Needed: 2,000 covers a year for the held end of a sealed robot gear with a tight mass limit. z = 0 is the face that lies on the gear's toothed ring; z rises outward.

The toothed ring is 69.98 mm across and 7 mm thick, and must be centred to the host's pilot, 75 h7. It has four M3 threads on a 62 mm circle from 56.25°. Sixteen host M3 screws pass through on the same circle, from 0°. A 55 × 1 O-ring seals the joint inside them. The host's opening is 55 mm.

A 30 mm shaft runs through and ends at z = 14.5 with a 0.5 mm chamfer. Its 30 × 42 × 7 bearing lies at z = 1 to 8, with a 0.5 mm shim beyond it, and pushes outward with 160 N. A 30 × 40 × 4 seal goes in from outside. The inner gear's teeth end 0.5 mm below z = 0 and need grease.

Bearing, toothed ring and host pilot must share one axis, so the cover is turned from aluminium bar, 6061-T6, with pilot, skirt bore, groove and bearing seat in one chucking. Aluminium serves the mass limit.

A 2 mm skirt with a 70 mm bore centres the ring. The plate is 7 mm thick, enough to sink cap heads in 3.2 mm counterbores with 3.8 mm left under them. A 50 mm boss rises to z = 14. It clears the host's opening by 2.5 mm all round and leaves the shaft 0.5 mm proud, so the dust lip runs clear of the chamfer.

The bearing bore ends at z = 8.5 on a 1 mm web, which takes the thrust through the shim. The seal lies beyond it, 0.5 mm under the boss face.

The O-ring groove is centred on 55.8 mm, which keeps it 0.6 mm off the host's holes. A pocket 0.8 mm deep and 53 mm wide holds grease in front of the teeth. The finish is clear anodising.

The model, in FreeCAD:

```python
"""Small cover. Its inner face lies on z = 0, and its skirt reaches back over the circular spline."""

import math
import FreeCAD as App
import Part
from FreeCAD import Vector

SMALL_D = 75
SMALL_PCD, SMALL_HOLES = 62, 16
BOLT_HOLE = 3.5  # for the host's M3 screws
SEAL_SUNK = 0.5  # a shaft seal is pressed home on its seat's floor, and then lies so far under the cover's face
EDGE = 0.3
LEAD_IN = 0.5
M3_CLEAR = 3.4
COVER_SCREWS = 4
SINK_D = 6.2
SMALL_SINK = 3.2
SMALL_SCREW_AT = 5 * 180 / SMALL_HOLES
BEARING_OD = 42
SEAL_OD, SEAL_W = 40, 4
SEAL_SEAT = SEAL_W + SEAL_SUNK
SPLINE_O_RING = 55
CORD = 1
GROOVE_W = 1.5
GROOVE_DEPTH = 0.78
REBATE_W = 1.3
SPLINE_GROOVE_D = SPLINE_O_RING + CORD + REBATE_W - GROOVE_W
WEB_T, WEB_BORE = 1, 38.4  # the wall between seal and bearing
SMALL_H, SMALL_SKIRT, BOSS_D, BOSS_H, BOSS_FILLET = 9, 2, 50, 7, 0.4
POCKET_D, POCKET_DEPTH = 53, 0.8  # grease room in front of the teeth
SPLINE_D = 70
SMALL_PLATE = SMALL_H - SMALL_SKIRT
BOSS_TOP = SMALL_PLATE + BOSS_H


def half_section(*corners):
    """Half of a round piece's section, from corners (diameter, z); a third number is a chamfer, or a radius if it is negative."""
    points = [Vector(c[0] / 2, 0, c[1]) for c in corners]
    turns = []
    for i, corner in enumerate(corners):
        p = points[i]
        size = corner[2] if len(corner) == 3 else 0
        back = (points[i - 1] - p).normalize()
        ahead = (points[(i + 1) % len(points)] - p).normalize()
        start, end = p + back * abs(size), p + ahead * abs(size)
        curve = None
        if size > 0:
            curve = Part.LineSegment(start, end)
        elif size < 0:
            middle = p + (back + ahead) * (-size * (1 - math.sqrt(0.5)))
            curve = Part.Arc(start, middle, end)
        turns.append((start, curve, end))
    edges = []
    for i, (start, curve, end) in enumerate(turns):
        edges.append(Part.LineSegment(turns[i - 1][2], start).toShape())
        if curve:
            edges.append(curve.toShape())
    return Part.Face(Part.Wire(edges))


def circle_of(pcd, count, start=0, z=0):
    """Places spaced evenly on a bolt circle."""
    angles = [math.radians(start + 360 * k / count) for k in range(count)]
    return [Vector(pcd / 2 * math.cos(a), pcd / 2 * math.sin(a), z) for a in angles]


def face_groove(d, width, low, high):
    return half_section((d - width, low), (d + width, low), (d + width, high), (d - width, high))


def revolved(section):
    return section.revolve(Vector(0, 0, 0), Vector(0, 0, 1), 360)


web = BOSS_TOP - SEAL_SEAT
cover = revolved(half_section(
    (BEARING_OD, POCKET_DEPTH, LEAD_IN), (POCKET_D, POCKET_DEPTH), (POCKET_D, 0), (SPLINE_D, 0), (SPLINE_D, -SMALL_SKIRT, EDGE),
    (SMALL_D, -SMALL_SKIRT, EDGE), (SMALL_D, SMALL_PLATE, EDGE), (BOSS_D, SMALL_PLATE, -BOSS_FILLET), (BOSS_D, BOSS_TOP, EDGE),
    (SEAL_OD, BOSS_TOP, EDGE), (SEAL_OD, web), (WEB_BORE, web), (WEB_BORE, web - WEB_T), (BEARING_OD, web - WEB_T)))
cover = cover.cut(revolved(face_groove(SPLINE_GROOVE_D, GROOVE_W, 0, GROOVE_DEPTH)))
for place in circle_of(SMALL_PCD, SMALL_HOLES, z=-SMALL_SKIRT):
    cover = cover.cut(Part.makeCylinder(BOLT_HOLE / 2, SMALL_H, place))
down = Vector(0, 0, -1)
for place in circle_of(SMALL_PCD, COVER_SCREWS, SMALL_SCREW_AT, SMALL_PLATE):
    cover = cover.cut(Part.makeCylinder(M3_CLEAR / 2, SMALL_PLATE, place, down))
    cover = cover.cut(Part.makeCylinder(SINK_D / 2, SMALL_SINK, place, down))

result = cover
Part.show(result)
```
